The bend axis of a robot's wrist has a reducer whose input side must be closed, as the wrist works in coolant spray.

The reducer's flange is 205 mm across, and its outer face is the datum. From there a 172 mm pilot with an O-ring rises 12 mm. Inside it a turning carrier, 145 mm across, rises 16 mm. Sixteen M8 screws on a 188 mm circle go through this part and the flange into the housing behind. They also hold the reducer, so together they must carry a peak of 3,060 N m by friction under the flange.

Grease leaves the reducer here, through an M10 x 1 plug in the middle. The wrist reaches between fixtures, so keep the part low and without M8 heads that stand out. It hangs at the end of a long arm, so mass counts. 1,000 a year.

It is round, light and bored to fit a pilot, so I turn it from 7075-T6 plate, then drill and paint it. The paint is wet, as the oven for powder would soften this alloy. The bore, the face on the flange, the thread and the seats of the M8 heads are masked, as paint would fill the bore's close fit and creep under the screws. They get only the thin conversion coat that goes on before the paint, as 7075 corrodes more easily than 6061.

Inside, it clears the pilot and the carrier by 1 mm each, with steps at 13 and 17 mm. The 172 mm bore starts with a ramp of 20 degrees, 3 mm long, so the O-ring slides in without being cut. The roof is 8 mm thick, enough thread for the plug, and brings the height to 25 mm.

The rim is 16 mm high. The M8 heads sink 8 mm into it and end flush, with 8 mm of metal under them. Aluminium limits how hard they may press. A head's flat underside is 12.3 mm across, so round its 9 mm hole it bears on 56 mm². At 14 kN that is about 250 MPa, close to the 275 MPa at which the usual 6061-T6 yields. Sixteen such screws would hold 16 x 14 kN x 0.15 x 0.094 m = 3,160 N m, just over the peak. But even with a controlled torque the screws can end up a fifth looser, and then they would hold only 2,530 N m, 17% short, so the reducer could slip.

That is why the cover is of 7075-T6, which yields at about 460 MPa and adds only some 35 g. Tightened to 20 kN with a torque wrench, the screws hold 16 x 16 kN x 0.15 x 0.094 m = 3,610 N m at their loosest, 18% over the peak, and press with 430 MPa at their tightest, 24 kN.

The part in build123d (millimetres):

```python
"""Round cover, of 7075-T6 plate with wet paint."""

import math
from typing import NamedTuple
from build123d import *

SLIP = 0.02  # of ground shafts and rings that are pushed home by hand, H7/h6
LEAD = 0.5  # lead-in chamfer
RAMP, RAMP_ANGLE = 3, 20  # the lead-in that an O-ring slides over
RAMP_RISE = RAMP * math.tan(math.radians(RAMP_ANGLE))
PITCH = {3: 0.5, 4: 0.7, 5: 0.8, 6: 1, 8: 1.25, 10: 1.5, 12: 1.75, 16: 2, 20: 2.5, 24: 3}
CLEAR = {3: 3.4, 4: 4.5, 5: 5.5, 6: 6.6, 8: 9, 10: 11, 12: 13.5, 16: 17.5, 20: 24}
CAP_HEAD = {3: (5.5, 2.5), 4: (7, 3), 5: (8.5, 4), 6: (10, 5), 8: (13, 6), 10: (16, 8), 12: (18, 10), 16: (24, 14), 20: (30, 17)}  # ISO 4762
WASHERS = {10: (10.5, 20, 2), 12: (13, 24, 2.5), 20: (21, 37, 3)}  # ISO 7089
WAY = {"+X": (1, 0, 0), "-X": (-1, 0, 0), "+Y": (0, 1, 0), "-Y": (0, -1, 0), "+Z": (0, 0, 1), "-Z": (0, 0, -1)}


def facing(way, x=0, y=0, z=0):
    """The plane through a point that looks one way; its own x is the link's x, or its z where it looks along x."""
    return Plane((x, y, z), x_dir=WAY["+Z" if "X" in way else "+X"], z_dir=WAY[way])


def polar(r, angle):
    return r * math.cos(math.radians(angle)), r * math.sin(math.radians(angle))


def circle_of(d, count, first=0):
    return [polar(d / 2, first + 360 * k / count) for k in range(count)]


class Seat(NamedTuple):
    """A machined round face or bore, from its floor outward.

    kind: "face", "fit", "way" (bored to let a gear pass), "back" (cut from behind a flange) or "groove". ramp: an O-ring enters this fit."""
    floor: Plane
    d: float
    depth: float
    kind: str = "face"
    inner: float = 0
    ramp: bool = False


class Holes(NamedTuple):
    """Like holes, from a face inward. kind: "drill", "ream", "tap" or "flat" (a counterbore)."""
    face: Plane
    spots: list
    d: float
    depth: float
    kind: str = "drill"
    through: bool = True
    fine: float = 0

    def pitch(self):
        return self.fine or PITCH[self.d]


class Screws(NamedTuple):
    """Like screws. face: that of the tapped piece; grip: what they clamp, with any washer; wall: where the thread runs right through; fine: its pitch."""
    face: Plane
    spots: list
    d: int
    length: int
    grip: float
    wall: float = 0
    fine: float = 0
    washer: bool = False

    def clamped(self):
        return self.grip - (WASHERS[self.d][2] if self.washer else 0)

    def tapped(self):
        return Holes(self.face, self.spots, self.d, self.wall or math.ceil(self.length - self.grip + 1.5 * PITCH[self.d]), "tap", bool(self.wall), self.fine)

    def passed(self):
        return Holes(self.face.offset(self.clamped()), self.spots, CLEAR[self.d], self.clamped())

    def sunk(self, depth, d=0):
        return Holes(self.face.offset(self.clamped() + depth), self.spots, d or CAP_HEAD[self.d][0] + 1.5, depth, "flat", False)

    def seen_from(self, place):
        """The same screws in the coordinates of a piece that lies at place."""
        return self.moved(place.inverse())

    def moved(self, place):
        return self._replace(face=Plane(place * self.face.location))


class Reducer(NamedTuple):
    """Two-stage cycloidal reducer with its main bearings: output face on z = 0, input side toward +z."""
    ratio: int
    rated: int
    kg: float
    d: int
    pilot: int
    carrier: int
    bore: int
    length: int
    case: tuple  # from, to
    flange: tuple  # from, to
    case_ring: tuple  # circle, count, thread
    case_tapped: bool
    out_ring: tuple  # circle, count in each of three groups, degrees between them, thread
    dowel: int
    o_ring: int
    sunk: int = 0  # where the output screws pass through the carrier, their heads lie this deep in it
    case_sunk: int = 0  # where the case screws go in from the output side, their heads lie this deep in the flange
    case_step: int = 0  # degrees between the case screws, where they stand in four groups

    def case_spots(self):
        circle, count, _ = self.case_ring
        if self.case_step:
            return [spot for k in range(count // 4) for spot in circle_of(circle, 4, 45 + self.case_step * (k - (count / 4 - 1) / 2))]
        return circle_of(circle, count, 180 / count)

    def out_spots(self):
        circle, count, step, _ = self.out_ring
        return [polar(circle / 2, group + step * (k - (count - 1) / 2)) for group in (0, 120, 240) for k in range(count)]

    def out_screws(self, place, length, grip):
        return Screws(facing("-Z"), self.out_spots(), self.out_ring[3], length, grip).moved(place)

    def through_screws(self, place, length):
        return Screws(Plane(place), self.out_spots(), self.out_ring[3], length, self.length - self.sunk)

    def dowel_hole(self, place):
        return Holes(Plane(place), [(-self.out_ring[0] / 2, 0)], self.dowel, self.dowel + 1, "ream", False)


WRIST_REDUCER = Reducer(61, 1225, 11.5, 205, 172, 156, 52, 70, (6, 66), (28, 54), (188, 16, 8), False, (136, 7, 15, 8), 8, 100)
REDUCERS = {
    "J1": Reducer(35, 3136, 98, 470, 410, 370, 110, 125, (10, 110), (40, 90), (440, 24, 12), False, (280, 4, 22, 16), 12, 240, case_sunk=13),
    "J2": Reducer(201, 4410, 62, 370, 316, 284, 52, 118, (8, 114), (50, 78), (342, 20, 12), True, (236, 6, 16, 16), 12, 190),
    "J3": Reducer(185, 3724, 36, 295, 248, 222, 52, 104, (6, 100), (34, 60), (272, 16, 12), False, (186, 7, 13, 12), 10, 150),
    "J4": WRIST_REDUCER,
    "J5": WRIST_REDUCER._replace(out_ring=(112, 4, 24, 10), o_ring=138, sunk=11),
    "J6": Reducer(41, 600, 6.5, 168, 140, 124, 37 + SLIP, 58, (5, 54), (14, 42), (154, 12, 6), False, (100, 4, 24, 8), 6, 72, case_step=15),
}
R1, R2, R3, R4, R5, R6 = REDUCERS.values()
PLUG = dict(d=10, length=8, grip=0, fine=1)
J5_FACE = -78
J5_AT = facing("-Y", y=J5_FACE).location
BEND_RING_Y = (J5_FACE - R5.flange[0], J5_FACE - 5)
ROUND_COVER_T, ROUND_COVER_RIM, ROUND_COVER_ROOM = 25, 16, 17
ROUND_COVER_AT = J5_AT * Pos(0, 0, R5.flange[1])
ROUND_PORT = Screws(Plane.XY.offset(ROUND_COVER_T), [(0, 0)], **PLUG, wall=ROUND_COVER_T - ROUND_COVER_ROOM)
J5_CASE_SCREWS = Screws(facing("-Y", y=BEND_RING_Y[0]), R5.case_spots(), 8, 50, R5.flange[1] - R5.flange[0] + ROUND_COVER_RIM - 8)


def outline(corners, plane=Plane.XY):
    """A sketch through corners (u, v) or (u, v, radius)."""
    with BuildSketch(plane) as sketch:
        Polygon(*[corner[:2] for corner in corners], align=None)
        for u, v, *radius in corners:
            if any(radius):
                fillet(sketch.vertices().sort_by_distance((u, v, 0))[0], radius[0])
    return sketch.sketch


def circles(d, spots=((0, 0),), plane=Plane.XY):
    with BuildSketch(plane) as sketch:
        with Locations(*spots):
            Circle(d / 2)
    return sketch.sketch


def rod(d, start, end, plane=Plane.XY, spots=((0, 0),), mode=Mode.ADD):
    return extrude(circles(d, spots, plane.offset(start)), end - start, dir=plane.z_dir, mode=mode)


def turn(rows, plane=Plane.XY, mode=Mode.ADD):
    """Revolves a half section of rows (diameter, z) or (diameter, z, radius) about the plane's normal."""
    section = outline([(d / 2, *rest) for d, *rest in rows], Plane(plane.origin, plane.x_dir, -plane.y_dir))
    return revolve(section, Axis(plane.origin, plane.z_dir), mode=mode)


def chamfered(rows, size=LEAD):
    """A half section with a lead-in on each outer corner but those of small drilled holes."""
    points = [Vector(d / 2, z) for d, z in rows]
    sense = sum(a.cross(b).Z for a, b in zip(points, points[1:] + points[:1]))
    result, small = [], 6 if all(d for d, _ in rows) else 0
    for before, corner, after in zip(points[-1:] + points, points, points[1:] + points[:1]):
        into, out = corner - before, after - corner
        if corner.X > small and into.cross(out).Z * sense > 0 and min(into.length, out.length) > 2 * size:
            result += [corner - into.normalized() * size, corner + out.normalized() * size]
        else:
            result.append(corner)
    return [(2 * p.X, p.Y) for p in result]


def machine(cuts):
    """Cuts seats and holes."""
    for cut in cuts:
        if isinstance(cut, Seat):
            length, rise = (RAMP, RAMP_RISE) if cut.ramp else (LEAD, LEAD)
            mouth = [(cut.d, cut.depth - length), (cut.d + 2 * rise, cut.depth)] if cut.kind == "fit" else [(cut.d, cut.depth)]
            turn([(cut.inner, 0), (cut.d, 0), *mouth, (cut.inner, cut.depth)], cut.floor, Mode.SUBTRACT)
        else:
            rod(cut.d, -cut.depth, 0, cut.face, cut.spots, Mode.SUBTRACT)
            if cut.kind == "tap" and not cut.through:
                rod(cut.d - cut.pitch(), -cut.depth - 1.5 * cut.pitch(), -cut.depth, cut.face, cut.spots, Mode.SUBTRACT)


ROUND_COVER_ROWS = [(0, ROUND_COVER_ROOM), (152, ROUND_COVER_ROOM), (152, 13), (R5.pilot, 13), (R5.pilot, RAMP), (R5.pilot + 2 * RAMP_RISE, 0), (R5.d, 0),
                    (R5.d, ROUND_COVER_RIM), (R5.pilot - 2, ROUND_COVER_RIM), (R5.pilot - 14, ROUND_COVER_T), (0, ROUND_COVER_T)]
ROUND_COVER_CUTS = [J5_CASE_SCREWS.seen_from(ROUND_COVER_AT).sunk(8, 14), J5_CASE_SCREWS.seen_from(ROUND_COVER_AT).passed()._replace(depth=ROUND_COVER_RIM - 8),
                    ROUND_PORT.tapped()]
rows = ROUND_COVER_ROWS
cuts = ROUND_COVER_CUTS

with BuildPart() as piece:
    turn(chamfered(rows))
    machine(cuts)

result = piece.part
```
